This base carries a 5 kg desktop pen plotter. Measure in mm: x from the middle, y back from the front, z up from the desk. Its top lies at z 40.

- Rails: 20 x 20 x 310, centred at x ±195, y 157, z 31; M5 thread in each end.
- Motors on top, shafts down: x ±162, y 290; pilot 22, M3 on a 31 square, 2 of belt adjustment along y.
- M3 idler posts below: x ±162, y 16.
- M3 threads for paper fittings: x 13.5 and 88.5, y 233; x 162.5, y 96, 120 and 144.
- Control board below, which needs a heat outlet: M3 at x 28.5 and 96.5, y 265 and 308. Its box leaves the rear at x −18 to 118.
- Feet, 20 high, M4: x ±175, y 8; x ±162, y 306.
- Motor plugs pass at x ±132, y 290; M3 cable mount at x 132, y 305.5.

2,000 a year.

One folded sheet can hold rails, feet and motors in register. I use 2 mm DC01 steel, laser cut, bent and powder coated.

The top is 368 x 314. Front corner tabs and a rear flange bend down 20, and their ears cover the rail ends, with a 5.5 hole for each M5 screw. The 310 rails fit between the two 2 mm faces. Under the feet the sheet turns back 12, so 20 of fold on 20 of foot gives the top at 40. Between the front tabs the edge stays flat.

Each motor's pilot sits in a slot 22.5 wide, lengthened by 2, and its M3 screws pass 5 mm holes, so the motor can slide to tension its belt. Clinch fasteners in 4.2 holes give longer M3 threads than the 2 mm sheet could. The motor leads pass through 14 mm holes. The rear flange opens from x −20 to 120, 2 clear of the board's box on each side, and two slots above the board let heat out.

The model, in FreeCAD:

```python
"""Bed. x and y are as in the brief; z = 0 is the underside of the flat top, 38 above the desk."""

import FreeCAD as App
import Part
from FreeCAD import Vector

CLEAR = {3: 3.4, 4: 4.5, 5: 5.5}
CLINCH_HOLE = 4.2
PROFILE = 20
RAIL_L, RAIL_X, RAIL_Z = 310, 195, 31
SHEET, BEND_R = 2, 1.5
BEND_OUT = SHEET + BEND_R
BED_W, BED_D, BED_TOP = 368, RAIL_L + 2 * SHEET, 40
BED_UNDER = BED_TOP - SHEET
TAB_X, TAB_H, EAR_R = 153, 20, 1
TAB_RETURN, FOOT_SETBACK = 12, 8  # the longest return that clears the gooseneck punch
REAR_RETURN = (152, 172)
REAR_GAP = (-20, 120)  # opening in the rear flange for the board's sockets
RELIEF = 2
FRONT_FOOT, REAR_FOOT = (175, FOOT_SETBACK), (162, BED_D - FOOT_SETBACK)
LEAD_HOLE_X, LEAD_HOLE_D = 132, 14  # the leads' plugs pass before the split bush goes in
MOUNT_REACH = 15.5
VENT_L, VENT_W, VENT_Y = 19, 2, (305, 309.5)
STOP_AT = (51, 233)
STOP_SCREWS = 75
MOTOR_HOLES = 31
PILOT_HOLE = 22.5
Y_MOTOR_X, Y_MOTOR_Y = 162, 290
TAKE_UP, TAKE_UP_HOLE = 2, 5  # each Y motor slides on its pilot to tension its belt to 15 N
IDLER_Y = 16
CLIP_AT = (163, 119)
CLIP_SCREWS = [(-0.5, 1 + 24 * k) for k in (-1, 0, 1)]
BOARD_AT = (62.5, 272)
BOARD_HOLES = [(x, y) for x in (-34, 34) for y in (-7, 36)]
SIDES = (-1, 1)
MOTOR_CORNERS = [(i * MOTOR_HOLES / 2, j * MOTOR_HOLES / 2) for i in SIDES for j in SIDES]
BOARD_POSTS = [(BOARD_AT[0] - x, BOARD_AT[1] + y) for x, y in BOARD_HOLES]
FEET = [(s * x, y) for x, y in (FRONT_FOOT, REAR_FOOT) for s in SIDES]
Y_MOTOR_SCREWS = [(s * Y_MOTOR_X + x, Y_MOTOR_Y + y) for s in SIDES for x, y in MOTOR_CORNERS]
IDLER_AXLES = [(s * Y_MOTOR_X, IDLER_Y) for s in SIDES]
STOP_HOLES = [(STOP_AT[0] + s * STOP_SCREWS / 2, STOP_AT[1]) for s in SIDES]
CLIP_HOLES = [(CLIP_AT[0] + x, CLIP_AT[1] + y) for x, y in CLIP_SCREWS]
MOUNT_STUD = (LEAD_HOLE_X, Y_MOTOR_Y + MOUNT_REACH)


def block(x0, x1, y0, y1, z0, z1):
    """The box between two bounds on each axis."""
    (x0, x1), (y0, y1), (z0, z1) = sorted((x0, x1)), sorted((y0, y1)), sorted((z0, z1))
    return Part.makeBox(x1 - x0, y1 - y0, z1 - z0, Vector(x0, y0, z0))


def rounded(box, axis, radius):
    """The box with its four edges along the axis rounded."""
    edges = [e for e in box.Edges if abs(e.tangentAt(e.FirstParameter).dot(axis)) > 0.5]
    return box.makeFillet(radius, edges)


def holes(points, diameter, z=0):
    """Round cutters through one sheet whose underside is at z."""
    return [Part.makeCylinder(diameter / 2, SHEET, Vector(x, y, z)) for x, y in points]


def slot(x, y, centres, width, angle=0):
    """A slot's cutter through the flat top, its end centres the given distance apart."""
    a, r = centres / 2, width / 2
    outline = Part.Wire([
        Part.LineSegment(Vector(-a, -r, 0), Vector(a, -r, 0)).toShape(),
        Part.Arc(Vector(a, -r, 0), Vector(a + r, 0, 0), Vector(a, r, 0)).toShape(),
        Part.LineSegment(Vector(a, r, 0), Vector(-a, r, 0)).toShape(),
        Part.Arc(Vector(-a, r, 0), Vector(-a - r, 0, 0), Vector(-a, -r, 0)).toShape(),
    ])
    face = Part.Face(outline)
    face.rotate(Vector(0, 0, 0), Vector(0, 0, 1), angle)
    face.translate(Vector(x, y, 0))
    return face.extrude(Vector(0, 0, SHEET))


def bed_openings():
    """The motors' pilot slots, the lead holes, the board's screw holes and the vents in the bed's flat top."""
    openings = [slot(s * Y_MOTOR_X, Y_MOTOR_Y, TAKE_UP, PILOT_HOLE, 90) for s in SIDES]
    openings += holes([(s * LEAD_HOLE_X, Y_MOTOR_Y) for s in SIDES], LEAD_HOLE_D)
    openings += holes(BOARD_POSTS, CLEAR[3])
    openings += [slot(BOARD_AT[0], y, VENT_L - VENT_W, VENT_W) for y in VENT_Y]
    return openings


under, ear_z = SHEET - TAB_H, RAIL_Z - BED_UNDER
along_x, along_y = Vector(1, 0, 0), Vector(0, 1, 0)

outer = rounded(block(-BED_W / 2, BED_W / 2, 0, BED_D, under, SHEET), along_x, BEND_OUT)
inner = rounded(block(-BED_W / 2, BED_W / 2, SHEET, BED_D - SHEET, under + SHEET, 0), along_x, BEND_R)
bed = outer.cut(inner)
bed = bed.cut(block(-BED_W / 2, BED_W / 2, TAB_RETURN, BED_D - TAB_RETURN, under, under + SHEET))

# open front, and the gap in the rear flange
bed = bed.cut([
    block(-TAB_X, TAB_X, 0, BEND_OUT, under, SHEET),
    block(*REAR_GAP, BED_D - BEND_OUT - SHEET / 2, BED_D, under, SHEET),
])

# the returns stay only under the feet
front = block(-TAB_X, TAB_X, 0, TAB_RETURN, under, under + BEND_OUT)
rear = block(-BED_W / 2, BED_W / 2, BED_D - TAB_RETURN, BED_D, under, under + BEND_OUT)
rear = rear.cut([
    block(s * REAR_RETURN[0], s * REAR_RETURN[1], BED_D - TAB_RETURN, BED_D, under, under + BEND_OUT)
    for s in SIDES
])
bed = bed.cut(front).cut(rear)

# roof over the board, between two reliefs
roof = block(REAR_GAP[0] + RELIEF, REAR_GAP[1] - RELIEF, BED_D - TAB_RETURN, BED_D, 0, SHEET)
bed = bed.fuse(roof).removeSplitter()

ears = []
for face in (SHEET, BED_D):  # ears over the rails' ends
    for s in SIDES:
        x = s * RAIL_X
        ear = block(x - PROFILE / 2, x + PROFILE / 2, face - SHEET, face, ear_z - PROFILE / 2, ear_z + PROFILE / 2)
        ear = rounded(ear, along_y, EAR_R)
        ear = ear.cut(Part.makeCylinder(CLEAR[5] / 2, SHEET, Vector(x, face - SHEET, ear_z), along_y))
        neck = block(s * BED_W / 2, s * (RAIL_X - PROFILE / 2), face - SHEET, face, under + BEND_OUT, -BEND_R)
        ears += [ear, neck]
bed = bed.fuse(ears).removeSplitter()

bed = bed.cut(bed_openings())
bed = bed.cut(
    holes(Y_MOTOR_SCREWS, TAKE_UP_HOLE)
    + holes(STOP_HOLES + CLIP_HOLES + IDLER_AXLES, CLINCH_HOLE)
    + holes([MOUNT_STUD], 3)
)
bed = bed.cut(holes(FEET, CLEAR[4], under))

result = bed.removeSplitter()
Part.show(result)
```
